An electric cart's battery tray needs a closed end that also carries the control electronics. Datum: the tray floor's top face and the tray's middle; plus is to the right, seen from outside.

- The tray is 434 wide inside, with bends of 3 inside radius.
- Outside, a control box seals on a rim that reaches ±180 across and from 37 to 217 up. Its M4 screws sit at ±173, 72 and 182 up.
- In the box, M4 screws hold modules: at -136 and -14, 86 up; at -146, -64, -46, 36, 61 and 129, 151 up. A board has M3 standoffs at 35 and 125, 57 and 117 up.
- Eight M16 cable glands at -135, -105, -75, -45, -15, 15, 70 and 110, 197 up; an M16 switch at 11, 95 up.
- Inside, the batteries stand 17 away and 175 high.
- Modules weigh about 1 kg. Outdoor use, damp and bumps.
- 40 a year.

With only 17 mm to the batteries, nobody can hold nuts behind the modules, so the wall itself takes the threads. I use 4 mm S235 sheet: an M4 screw gets more than five turns in it, and it welds to a steel tray.

The blank is laser-cut, 434 wide to fill the tray and 217 high to reach the top of the gasket's rim. The M3 and M4 holes are tapped. The nine gland and switch holes are 16.5. The gland row lies 22 above the batteries' tops, so the cables leave over them.

All four corners are cut off by 8, which clears the tray's bends at the bottom. The edges are brushed by 0.3, because hands reach in here. Then the wall is welded in and powder-coated, with the threads masked.

The model, in build123d:

```python
"""Rear wall, seen from outside. X runs across from the tray's middle and Y up from the ground: the tray floor's top face lies at Y = 155. The wall's outer face lies on Z = 0."""

from build123d import *

SIDES = (-1, 1)
GLAND_HOLE = 16.5
EDGE_BREAK = 0.3  # brushed on the cut edges that a hand meets
TRAY_Z = 152
TRAY_Y = 220
TRAY_T = 3
WALL_T = 4
WALL_TOP = 372
BOX = (320, 172, 68)
BOX_Z = 282
BOX_EAR = 20
BOX_SCREWS = (-55, 55)
WALL_GLANDS = {"lift": -135, "motor plus": -105, "motor minus": -75, "minus": -45, "brake": -15, "tilt": 15, "control": 70, "plus": 110}
GLAND_Z = 352
BOARD_HOLES = (90, 60)
DRIVER = (70, 44, 25)
CONTROLLER = (110, 80, 42)
CONTACTOR = (56, 44, 40)
EAR = 12
WALL_MODULES = {"controller": (-75, 241), "lift driver": (-105, 306), "tilt driver": (-5, 306), "contactor": (95, 306), "board": (80, 242), "level": (11, 250)}
BATTERY_Z = TRAY_Z + TRAY_T
DOWN = (Align.CENTER, Align.CENTER, Align.MAX)


def drill(d, depth, *places):
    """Holes in the piece being built, each from its place against that place's z."""
    with Locations(*places):
        Cylinder(d / 2, depth, align=DOWN, mode=Mode.SUBTRACT)


def through(d, *points):
    """Holes right through a plate that lies on XY."""
    drill(d, 40, *[(x, y, 20) for x, y in points])


def break_edges(t, size):
    """Chamfers both rims of the outline and the windows of the sheet being built, t thick. Size 0 leaves them as the laser cuts them."""
    def square(edge):
        a, b = [face.normal_at(edge @ 0.5) for face in faces() if edge in face.edges()]
        return a.dot(b) < 0.5

    if size:
        chamfer([edge for edge in edges() if not edge.is_closed and edge.length > t + 0.01 and square(edge)], size)


def grid(length, width):
    return [(a * length / 2, b * width / 2) for a in SIDES for b in SIDES]


def ears(module, centre):
    return [(centre[0] + s * (module[0] + EAR) / 2, centre[1]) for s in SIDES]


def moved(points, centre):
    return [(centre[0] + x, centre[1] + y) for x, y in points]


def tray_wall():
    with BuildPart() as wall:
        with BuildSketch():
            with Locations((0, BATTERY_Z)):
                Rectangle(2 * (TRAY_Y - TRAY_T), WALL_TOP - BATTERY_Z, align=(Align.CENTER, Align.MIN))
        extrude(amount=-WALL_T)
        chamfer(wall.edges().filter_by(Axis.Z), 8)
    return wall.part


def box_screws():
    return [(s * (BOX[0] / 2 + BOX_EAR - 7), z) for s in SIDES for z in BOX_SCREWS]


edge = EDGE_BREAK

with BuildPart() as wall:
    add(tray_wall())
    sizes = {"controller": CONTROLLER, "lift driver": DRIVER, "tilt driver": DRIVER, "contactor": CONTACTOR}
    through(4, *[hole for name, size in sizes.items() for hole in ears(size, WALL_MODULES[name])])
    through(3, *moved(grid(*BOARD_HOLES), WALL_MODULES["board"]))
    through(4, *moved(box_screws(), (0, BOX_Z)))
    through(GLAND_HOLE, WALL_MODULES["level"], *[(x, GLAND_Z) for x in WALL_GLANDS.values()])
    break_edges(WALL_T, edge)

result = wall.part
```
